In a snow blower's intake, slow screws cut the snow and carry it to the middle. This part is one screw section.

- Sits at the middle of a steel tube, 26.9 mm outside and 102 mm long, which drives it.
- Turns at 120 rpm, anticlockwise seen from the tube's outer end, and must move snow away from that end.
- The bucket's wall curves round the axis at 170 mm radius.
- Towards the rim, neighbours leave 66 mm along the axis on each side of the tube's middle.
- Must break up crusted snow and let it pass inwards between screw and tube.
- Drive is limited to 66 N m, which may all meet one stone at the rim.
- Grit, salt, -20 °C.
- 40,000 a year.

Seen from the outer end the screw turns anticlockwise and must push snow away, so it is right-handed. Two opposite blades of 156° each, on a common pair of spokes, balance the cut and leave the space between rim and tube open.

The rim reaches 155 mm, 15 mm short of the bucket's wall. Each blade has five teeth, 15 mm deep, to bite into crust. A stone that takes the full 66 N m pushes on a tooth with 66 / 0.155 = 426 N. I therefore use 3 mm S355 rather than mild steel, with spokes 52 mm wide and a 6 mm bead pressed along spokes and blades against bending out of plane.

The blade climbs 41 mm per radian, and with its bead stays within 63 mm of the middle. It is flat at the tube, where a 27.2 mm hole gives a plain ring to weld. One press stroke twists both blades; the teeth are trimmed afterwards, so the forming can't distort them. Powder coat follows welding.

CAD program (CadQuery, mm):

```python
"""Left flight."""

from math import atan2, cos, exp, hypot, pi, radians, sin
import cadquery as cq

PLATE = 3
PIPE = 26.9
AUGER_R, TOOTH_ROOT, FLIGHT_T, FLIGHT_TWIST = 155, 140, PLATE, 41


def polar(r, angle):
    return r * cos(radians(angle)), r * sin(radians(angle))


def flight_height(u, v):
    """Half a turn of a screw, flat at the hub, with a bead along the spoke and the arms."""
    r = hypot(u, v)
    ramp = lambda low, high: (1 - cos(pi * min(max((r - low) / (high - low), 0), 1))) / 2
    spoke, arms = exp(-(v / 24) ** 2) * ramp(28, 75) * (1 - ramp(85, 115)), ramp(80, 112) * (1 - ramp(112, 144))
    return FLIGHT_TWIST * ramp(28, 120) * atan2(v, u) + 6 * (spoke + arms)


def flight_form(side):
    """All that lies under the lower (-1) or upper (1) face of half a flight."""
    def point(u, v):
        h = flight_height(u, v)
        normal = cq.Vector(h - flight_height(u + 0.01, v), h - flight_height(u, v + 0.01), 0.01).normalized()
        return cq.Vector(u, v, h) + normal * (side * FLIGHT_T / 2)
    rows = [[point(*polar(r, a)) for a in range(-96, 97, 12)] for r in range(10, 171, 10)]
    face = cq.Face.makeSplineApprox(rows, tol=0.02, minDeg=3, maxDeg=3)
    return cq.Workplane(obj=cq.Solid.extrudeLinear(face, cq.Vector(0, 0, -170)))


def flight_edge():
    """One of the flight's two anchors, with five teeth."""
    tooth = [(TOOTH_ROOT, 0), (TOOTH_ROOT + 2, 9), (AUGER_R, 17), (AUGER_R, 27), (TOOTH_ROOT + 1, 28)]
    teeth = [polar(r, -78 + 32 * k + a) for k in range(5) for r, a in tooth]
    return (
        cq.Workplane("XY")
        .polyline([polar(40, -68), *teeth, polar(40, 68)])
        .close()
        .extrude(75, both=True)
        .cut(cq.Workplane("XY").circle(88).extrude(75, both=True))
        .union(cq.Workplane("XY").box(100, 52, 150, centered=(False, True, True)))
        # the upright edges where the spoke meets the arms
        .edges(cq.selectors.BoxSelector((80, -30, -1), (90, 30, 1)))
        .fillet(26)
        .cut(cq.Workplane("XY").circle(PIPE / 2 + 0.15).extrude(75, both=True))
    )


def make_left_flight():
    """Right-handed."""
    half = flight_edge().intersect(flight_form(1)).cut(flight_form(-1))
    return half.union(half.rotate((0, 0, 0), (0, 0, 1), 180))


result = make_left_flight()
```
